Holds nine socket contacts in the plug of a motor's encoder cable, and guides them onto their pins.

- Datum: centre of the pin field. Pins of 0.6 mm stand at 2 mm pitch, five at y = 0.9 and four at y = −0.9.
- A shroud surrounds them, 10.6 × 4.8 mm inside at its floor and 3.6 mm deep, with its two −y corners cut by 1.4. The pins end 0.9 mm below its mouth.
- The plug's hood has a bay of 12.6 × 6.8 mm. Two ribs in it stop the holder 1.2 mm above the shroud's mouth, and the holder is glued in.
- Contacts: 1.2 mm outside, 4.5 mm long, with a 1.44 mm barb 2.4 to 2.9 mm from the pin end. Wires are soldered to the other end.
- Moulding errors of several hundredths must not bend a pin.
- Yearly need: 100,000.

The plug must be aligned before any pin is touched, so the holder has a keyed nose that enters the shroud 0.9 mm ahead of the pins. It measures 10.4 × 4.6 mm at its tip, 0.1 mm clear all round, and is 3.7 mm long with a 0.4 mm lead-in.

Two corners are cut to match the shroud. They lie beside the row of four; beside the row of five they would leave under 0.2 mm of wall.

Each cell is 1.36 mm across, 0.08 mm clear round its contact. The barb bites 0.04 mm and acts as a pivot, so the contact can rock to meet its pin. A funnel in the 0.6 mm floor guides the pin in. Walls between cells are 0.64 mm.

A 1 mm flange, 12.35 × 6.55 mm, fills the bay and stops on the ribs. The ribs stop it one way only; the glue holds it when the plug is pulled off. The contacts stand 0.4 mm above it for soldering. Glass-filled PBT moulds these thin walls. It must be a V0 grade, PBT-GF30 V0, since PBT without a flame retardant burns.

The model, in CadQuery:

```python
"""Signal contact holder. The centre of the pin field lies at x = 0, y = 2.6; z runs from the nose's tip to the solder end."""

import cadquery as cq

LEAD_IN = 0.4
DRAFT = 1
PLUG_WALL = 1.5
SIGNAL_PLUG = (16.4, 15, 12)
BULGE = 0.4  # room beside a gasket
SIGNAL_MOUTH = (SIGNAL_PLUG[0] - 2 * (PLUG_WALL + BULGE), SIGNAL_PLUG[1] - 2 * PLUG_WALL)
SHROUD_WALL, SHROUD_PLAY, NOSE_PLAY, FINE_DRAFT = 0.85, 0.15, 0.1, 0.6
SIGNAL_FLOOR, SIGNAL_SHROUD, SIGNAL_KEY = 2.3, 5.9, 1.4
SIGNAL_NOSE = SIGNAL_SHROUD - SIGNAL_FLOOR + NOSE_PLAY
HOLDER_T = 1
CONTACT_FLOAT = 0.08  # round a pin in its funnel, and round a contact in its cell, where it rocks on its barb to meet the pin
SIGNAL_PIN_D, SIGNAL_PITCH, SIGNAL_ROWS, SIGNAL_PIN_Y = 0.6, 2, 1.8, 2.6
SIGNAL_PINS = [((k - (count - 1) / 2) * SIGNAL_PITCH, SIGNAL_PIN_Y + side * SIGNAL_ROWS / 2) for count, side in ((5, 1), (4, -1)) for k in range(count)]
SIGNAL_BAY = (SIGNAL_MOUTH[0], 6.8)
SIGNAL_CONTACT_D = 1.2
SIGNAL_CONTACT_FLOOR = 0.6


def keyed_outline(bay, key, play=0):
    """The inside of the shroud that fills a plug's bay, or with play the holder's nose. Its two front corners are cut."""
    inset = SHROUD_PLAY + SHROUD_WALL + play
    return (
        cq.Sketch()
        .rect(bay[0] - 2 * inset, bay[1] - 2 * inset)
        .vertices("<Y")
        .chamfer(key)
        .reset()
        .vertices()
        .fillet(0.7 - play)
        .reset()
    )


def holder(bay, key, length):
    """A keyed nose with a lead-in, under a flange that fills the plug's bay."""
    flange = cq.Sketch().rect(bay[0] - 0.25, bay[1] - 0.25).vertices().fillet(0.8).reset()
    return (
        cq.Workplane("XY", origin=(0, SIGNAL_PIN_Y, 0))
        .placeSketch(keyed_outline(bay, key, NOSE_PLAY))
        .extrude(length, taper=-FINE_DRAFT)
        .faces("<Z")
        .edges()
        .chamfer(LEAD_IN)
        .faces(">Z")
        .workplane()
        .placeSketch(flange)
        .extrude(HOLDER_T, taper=DRAFT)
    )


def contact_cells(places, pin, contact, floor, top):
    """The seats of the contacts, each over a funnel for its pin."""
    r, seat = pin / 2 + CONTACT_FLOAT, contact / 2 + CONTACT_FLOAT
    cell = (
        cq.Workplane("XZ")
        .polyline([(0, 0), (r + floor / 2, 0), (r, floor / 2), (r, floor), (seat, floor), (seat, top), (0, top)])
        .close()
        .revolve(360, (0, 0), (0, 1))
        .val()
    )
    return cq.Workplane("XY").pushPoints(places).eachpoint(lambda place: cell.moved(place))


result = holder(SIGNAL_BAY, SIGNAL_KEY, SIGNAL_NOSE).cut(
    contact_cells(SIGNAL_PINS, SIGNAL_PIN_D, SIGNAL_CONTACT_D, SIGNAL_CONTACT_FLOOR, SIGNAL_NOSE + HOLDER_T)
)
```
